This piece joins a drone's tubular arm to its fold hinge. Datum: the 8 mm hinge pin's axis; x out along the raised arm, z up, in mm. The frame's jaws are 35 apart, with an end face at x = 8 above the pin. Flanged bushes for the pin are 10 outside, with 1 mm flanges. The arm's spigot, 37.9 in diameter at z = 28, enters 56 deep from x = 66 and has M4 side threads at x = 37. A latch link's 6 mm thick eye pulls with 1.3 kN on a 5 mm pin at (22, 62). A 0.8 mm safety leaf, 12 wide, is screwed on at (37, 28) and must point up, leaning 12° toward the frame. It catches a stud at (28, 72) in the latch's lever, which turns on the frame at (2, 58) and, when shut, rests on this piece's lug, 6 from the link pin's axis. Lift gives 180 N m. Hung at 87°, the arm lands on upright rubber 8.5 behind the pin, 12 to 30 below it, with 8 kN. Outdoors, wet; 800 a year.

Lift closes this joint, so the end face at x = 8 has to bear on the frame above the pin. Its upper wall lies about 49 mm above the pin: 180 / 0.049 = 3.7 kN of pressure, with the same force on the pin.

Ring, tongue and lug share one profile along the arm. I saw the piece from a 6061 extrusion, mill the rest and anodise it. Extruded sizes can stray by some 0.3 mm, too much for the spigot's bore and the tongue's sides, so the extrusion has 0.5 mm to spare on these faces and they are cut to size. The tongue is 32.8 mm wide; with two 1 mm flanges it has 0.2 mm of play in the jaws. Its heel leans 3°, so that at 87° it meets the rubber squarely.

The spigot's 38 mm bore must grip without play. A 2 mm slit opens the keel below it, and two M4 bolts at x = 37 and 50 draw it shut. The lug is 16 mm wide, with a 6.2 mm slot for the eye. Grooves 12.2 mm wide across the side flats hold the leaf at its angle, so one screw is enough. Both sides are grooved, so the same socket serves left and right arms.

CAD program (build123d, mm):

```python
"""Arm socket."""

import math
from build123d import *

FOLD = 87
CLEAR = {3: 3.4, 4: 4.5, 5: 5.5, 6: 6.6}
CLOSE = 4.2  # for an M4 screw that also clocks what it passes through
TUBE_D = 45
TUBE_Z = 28
FACE_X = 8  # the frame's end face and the socket butt here in flight
BUSH_D = 10
TONGUE_R, TONGUE_W, TONGUE_HEEL = 8.5, 32.8, 32
KEEL_LOW, KEEL_BOLT_Z, KEEL_BOLTS_X = -2, 3.5, (37, 50)
KEEL_SAW_D, KEEL_SAW_AT = 63, (44, -17.5)  # the slit that the keel's two bolts draw shut
SOCKET_END, SOCKET_BORE, SOCKET_SCREW_X, FLAT_W = 66, 38, 37, 11
LUG_R, LUG_W, LUG_SLOT, LUG_SLOT_Z = 6, 16, 6.2, 54
LEVER_AT, LUG_AT = (2, 58), (22, 62)
LATCH_PIN = 5
PAST_CENTRE = 3
CATCH_T = 0.8
CATCH_W = 12
STUD_AT = (27.5, 10)
PINCH_SLIT = 2
Y = Vector(0, 1, 0)
UP = (Align.CENTER, Align.CENTER, Align.MIN)
DOWN = (Align.CENTER, Align.CENTER, Align.MAX)
CUT = Mode.SUBTRACT


def sin(a):
    return math.sin(math.radians(a))


def cos(a):
    return math.cos(math.radians(a))


def facing(point, way, across=None):
    """A place whose z points the given way."""
    return Plane(origin=point, x_dir=across, z_dir=way).location


def outline(corners, inset=0):
    """A sketch through corners (x, y) or (x, y, radius)."""
    area = sum(a[0] * b[1] - a[1] * b[0] for a, b in zip(corners, [*corners[1:], corners[0]]))
    with BuildSketch() as sketch:
        Polygon(*[c[:2] for c in corners[::1 if area > 0 else -1]], align=None)
        for corner in corners:
            if len(corner) > 2:
                fillet(sketch.vertices().sort_by_distance((*corner[:2], 0))[0], corner[2])
        if inset:
            offset(amount=-inset)
    return sketch.sketch


def both_sides(half):
    """The corners of one side, and their mirror images."""
    return [*half, *[(-c[0], *c[1:]) for c in half[::-1]]]


def spot(place, x=0, y=0, z=0):
    return (place * Pos(x, y, z)).position


def socket_section(bore=SOCKET_BORE):
    with BuildSketch() as section:
        with Locations((0, TUBE_Z)):
            Circle(TUBE_D / 2)
            Rectangle(TUBE_D + 0.4, FLAT_W)
        add(outline(both_sides([(TONGUE_W / 2, TUBE_Z), (TONGUE_W / 2, -TONGUE_R - 2)])))
        add(outline(both_sides([(LUG_W / 2, LUG_AT[1] + LUG_R + 1), (LUG_W / 2, TUBE_Z)])))
        with Locations((0, TUBE_Z)):
            Circle(bore / 2, mode=CUT)
    return section.sketch


def socket_side():
    """Tongue and lug in (x, z). The tongue's heel leans so that it meets the rubber squarely."""
    top, (x, z), lean = TUBE_Z + TUBE_D / 2 + 0.2, LUG_AT, 90 - FOLD
    heel = lambda at: -(TONGUE_R + at * sin(lean)) / cos(lean)
    return outline([(-TONGUE_R, TONGUE_R, TONGUE_R - 0.01), (-TONGUE_R, heel(-TONGUE_R), TONGUE_R - 0.01), (TONGUE_HEEL, heel(TONGUE_HEEL), 4), (TONGUE_HEEL + 10, KEEL_LOW, 8),
                    (SOCKET_END, KEEL_LOW), (SOCKET_END, top), (x + 18, top, 6), (x + 3.5, z + LUG_R, LUG_R), (x - LUG_R, z + LUG_R, LUG_R - 0.01), (x - LUG_R, top, 5.2),
                    (FACE_X, top), (FACE_X, TONGUE_R, 5.2)])


LEVER_HOME = math.degrees(math.atan2(LUG_AT[1] - LEVER_AT[1], LUG_AT[0] - LEVER_AT[0])) - PAST_CENTRE
CATCH_WAY = spot(Pos(LEVER_AT[0] - SOCKET_SCREW_X, 0, LEVER_AT[1] - TUBE_Z) * Rot(0, -LEVER_HOME, 0), STUD_AT[0], 0, STUD_AT[1])  # from the catch's screw to the stud, with the lever home
CATCH_SEAT = TUBE_D / 2 + 0.2 - CATCH_T
CATCH_SEATS = {side: facing((SOCKET_SCREW_X, side * CATCH_SEAT, TUBE_Z), Y * side, CATCH_WAY) for side in (-1, 1)}

with BuildPart() as socket:
    extrude(Plane.YZ.offset(-TONGUE_R - 1) * socket_section(), amount=SOCKET_END + TONGUE_R + 1)
    extrude(Plane.XZ * socket_side(), amount=TUBE_D, both=True, mode=Mode.INTERSECT)
    with Locations((LUG_AT[0], 0, LUG_SLOT_Z)):
        Box(60, LUG_SLOT, 30, align=UP, mode=CUT)
    with Locations(list(CATCH_SEATS.values())):  # a groove across each flat keys the catch's foot
        Box(2 * FLAT_W, CATCH_W + 0.2, 2, align=UP, mode=CUT)
    with BuildSketch(Plane.XZ):
        with Locations((KEEL_SAW_AT[0] + 20, KEEL_SAW_AT[1])):
            SlotCenterToCenter(40, KEEL_SAW_D)
    extrude(amount=PINCH_SLIT / 2, both=True, mode=CUT)
    for (x, z), d in (((0, 0), BUSH_D), (LUG_AT, LATCH_PIN), ((SOCKET_SCREW_X, TUBE_Z), CLOSE)):
        with Locations(facing((x, 0, z), Y)):
            Cylinder(d / 2, 2 * TUBE_D, mode=CUT)
    with Locations([facing((x, 0, KEEL_BOLT_Z), Y) for x in KEEL_BOLTS_X]):
        Cylinder(2, TONGUE_W, align=UP, mode=CUT)
        Cylinder(CLEAR[4] / 2, TONGUE_W, align=DOWN, mode=CUT)

result = socket.part
```
